We need a cap for the inner end of a moving air cylinder, whose piston rod stays still. It also acts as the end stop both ways. Datum: the bore axis at the cylinder's end face.

- Cylinder: 25.6 mm wide, its top 11.5 mm above the axis; bore 16 mm; an O-ring recess 17.6 mm wide and 1.3 mm deep round the bore; four M2.5 threads at ±9 mm across and ±8 mm up. Air enters the bore through a 1.2 mm duct, 2.9 mm in.
- Rod: 7.7 mm, with a 7.5 × 1.5 O-ring.
- A 3 mm air tube passes 12.4 mm below the axis, sealed in a 5 mm wide recess in the cylinder's face.
- Deck: 12 mm below the axis, with a slot 16 mm wide and 5.5 mm deep under the tube.
- Stops: the piston stands 3 mm inside the face at full opening, a fixed block 3 mm outside it at full closing.

Air is at 6 bar, and the jaw arrives at 190 to 250 mm/s. 400 a year.

The stops fix the thickness: a 3 mm plate outside and a 12.5 mm boss standing 3 mm into the bore. Both meet metal at the ends of travel, so I use hard-anodised 7075-T6. It is milled, with spigot, bore and seal groove cut in one set-up to keep them concentric.

A 15.9 mm spigot centres the cap in the bore. It is 2.3 mm long: past the 1.3 mm O-ring recess, but ending where the air duct's edge begins. The narrower boss beyond it leaves room for air to flow round.

The rod passes through an 8 mm hole and touches only its seal. The groove is 10.2 mm across, which squeezes the 1.5 mm cord by about 17%.

An 8 mm wide tab reaches down into the slot and closes the tube's seal, with a 3.3 mm hole for the tube. The rest of the plate clears the deck by 0.2 mm. Pressure pushes with about 126 N, 118 N of it inside the bore's O-ring recess and 8 N at the tube's seal, shared by four countersunk screws.

The model, in FreeCAD:

```python
"""Rod cap."""

import FreeCAD as App
import Part
from FreeCAD import Vector

LEAD = 0.3  # lead-in chamfers
CLEAR = {2.5: 2.9, 3: 3.4, 4: 4.5, 5: 5.5}
JAW_W = 25.6
JAW_H = 23.5
BORE_Z = 12
GALLERY_Z = -0.4
CAP_SCREW_Y, CAP_SCREW_Z = 9, 8
CAP_T, CAP_TAB_W, CAP_TAB_L, CAP_TAB_R, CAP_CORNER, CAP_CLEAR = 3, 8, 3.8, 1.6, 1, 0.2
SPIGOT_D, SPIGOT_L, BUFFER_D, BUFFER_L = 15.9, 2.3, 12.5, 3  # the spigot centres the rod cap in the bore, past the gland and short of the duct
CAP_BORE, CAP_GROOVE_D, SEAL_W, CAP_TUBE_HOLE = 8, 10.2, 2, 3.3
CSK_D = 5.7
CAP_SCREWS = [(y * CAP_SCREW_Y, z * CAP_SCREW_Z) for y in (-1, 1) for z in (-1, 1)]
UP, DOWN = Vector(0, 0, 1), Vector(0, 0, -1)


def hole(origin, direction, diameter, depth, lead=LEAD):
    """The room of a hole that runs from the origin along the direction, with its 45 degree lead-in."""
    radius = diameter / 2
    bore = Part.makeCylinder(radius, depth, origin, direction)
    return bore.fuse(Part.makeCone(radius + lead, radius, lead, origin, direction))


def upright_edges(shape):
    """The edges that run through the thickness of the plate."""
    return [e for e in shape.Edges if e.BoundBox.ZLength > CAP_T / 2]


CAP_LOW, CAP_HIGH = CAP_CLEAR - BORE_Z, JAW_H - BORE_Z
CAP_OUTLINE = [(JAW_W / 2, CAP_HIGH), (-JAW_W / 2, CAP_HIGH), (-JAW_W / 2, CAP_LOW), (-CAP_TAB_W / 2, CAP_LOW),
               (-CAP_TAB_W / 2, CAP_LOW - CAP_TAB_L), (CAP_TAB_W / 2, CAP_LOW - CAP_TAB_L),
               (CAP_TAB_W / 2, CAP_LOW), (JAW_W / 2, CAP_LOW)]

corners = [Vector(x, y, -CAP_T) for x, y in CAP_OUTLINE]
plate = Part.Face(Part.makePolygon(corners + corners[:1])).extrude(Vector(0, 0, CAP_T))
plate = plate.makeFillet(CAP_TAB_R, [e for e in upright_edges(plate) if abs(e.CenterOfMass.x) < CAP_TAB_W])
plate = plate.makeFillet(CAP_CORNER, [e for e in upright_edges(plate) if abs(e.CenterOfMass.x) > CAP_SCREW_Y])

spigot = Part.makeCylinder(SPIGOT_D / 2, SPIGOT_L)
spigot = spigot.makeChamfer(LEAD, [e for e in spigot.Edges if e.CenterOfMass.z > SPIGOT_L - 0.01])
buffer = Part.makeCylinder(BUFFER_D / 2, BUFFER_L)
cap = plate.fuse(spigot).fuse(buffer).removeSplitter()

cap = cap.cut(hole(Vector(0, 0, BUFFER_L), DOWN, CAP_BORE, BUFFER_L + CAP_T))
cap = cap.cut(Part.makeCylinder(CAP_GROOVE_D / 2, SEAL_W, Vector(0, 0, -SEAL_W / 2)))
cap = cap.cut(hole(Vector(0, GALLERY_Z - BORE_Z, -CAP_T), UP, CAP_TUBE_HOLE, CAP_T))
for x, y in CAP_SCREWS:
    cap = cap.cut(hole(Vector(x, y, -CAP_T), UP, CLEAR[2.5], CAP_T, lead=(CSK_D - CLEAR[2.5]) / 2))

result = cap.removeSplitter()
Part.show(result)
```
